- Takes the end play out of a feed screw that runs in two small ball bearings, in a portable measuring drive. 3,000 a year.
- Datum: the front face of the front bearing; distances run forward from it, in mm.
- Bearing: the inner ring is 4.3 across and turns with the screw. The outer ring starts at 4.36, stands still, and lies flush with the inner one.
- Feed screw: its front end is threaded M2.5 × 0.45 from 0.7 to 3.3, where it ends. From 0.7 back to 0.5 behind the datum it is 2.5 thick with no full thread.
- The part must push the inner ring back by up to 0.4.
- Room: a round recess 8.5 across, closed by a plate at 4.0 after setting.
- It is set from the front with a screwdriver, then locked for good.
- Axial load: 37 N at motor stall. Speed: up to 140 rpm.

The part must press on a ring that turns, right beside one that stands still. So the nut ends in a collar 4.1 mm across and 0.5 mm long, which meets the inner ring only. The body behind it is 5.5 mm across. It starts 0.5 mm off the outer ring and still clears it by 0.1 mm after the full 0.4 mm of travel.

It is turned from brass, which takes a small thread cleanly.

The nut is 3.8 mm long and leaves 0.2 mm to the cover plate. It stands 0.5 mm beyond the end of the screw, and the slot, 1 mm wide, is just that deep. Before any play is taken out, a plain blade therefore reaches right across without meeting the screw. It does not serve for the whole setting: as the nut advances, the screw's end comes up into the slot, and after 0.4 mm it leaves a plain blade only 0.1 mm of grip. The screwdriver must therefore have a notch in the middle of its blade, 2.7 mm wide and 0.5 mm deep, which straddles the screw and lets the blade reach the slot's floor on both sides.

For the last 1.1 mm toward the bearing the bore opens to 2.6 mm. It clears the screw's thread run-out there, and the nut can advance the required 0.4 mm before its thread meets the end of the full thread. About 2 mm of full thread, more than four turns, carries the 37 N. Adhesive locks the nut once the play is out.

The model, in CadQuery:

```python
"""Bearing nut. x runs rearward from the drive's front face; the datum, the bearing's front face, lies at x = 7.5."""

import cadquery as cq

FRONT_WALL = 11.5
MID_WALL = (45, 48.7)
BEARING, BEARING_FLANGE = (3, 7, 3), (8.1, 0.8)  # F683ZZ
BEARING_SPLIT = 4.3
BEARINGS_X = (FRONT_WALL - 1 - BEARING[2], MID_WALL[1] + BEARING_FLANGE[1] - BEARING[2])
FEED_ENDS = (4.2, 53)
LOCK_D = 2.5
LOCK_NUT_X, LOCK_NUT_D, LOCK_SLOT = (FEED_ENDS[0] - 0.5, BEARINGS_X[0]), 5.5, 1
LOCK_BORE = (2.6, 1.1)
COLLAR_D = BEARING_SPLIT - 0.2
COLLAR_L = 0.5

front, rear = LOCK_NUT_X
front_plane = cq.Workplane("YZ", origin=(front, 0, 0))
rear_plane = cq.Workplane("YZ", origin=(rear, 0, 0))

nut = (
    front_plane
    .circle(LOCK_NUT_D / 2)
    .circle(LOCK_D / 2)
    .extrude(rear - COLLAR_L - front)
    .copyWorkplane(front_plane)
    .circle(COLLAR_D / 2)
    .circle(LOCK_D / 2)
    .extrude(rear - front)
    .copyWorkplane(rear_plane)
    .circle(LOCK_BORE[0] / 2)
    .cutBlind(-LOCK_BORE[1])  # clears the thread's run-out
    .copyWorkplane(front_plane)
    .rect(LOCK_SLOT, BEARING[1])
    .cutBlind(FEED_ENDS[0] - front)
)

result = nut
```
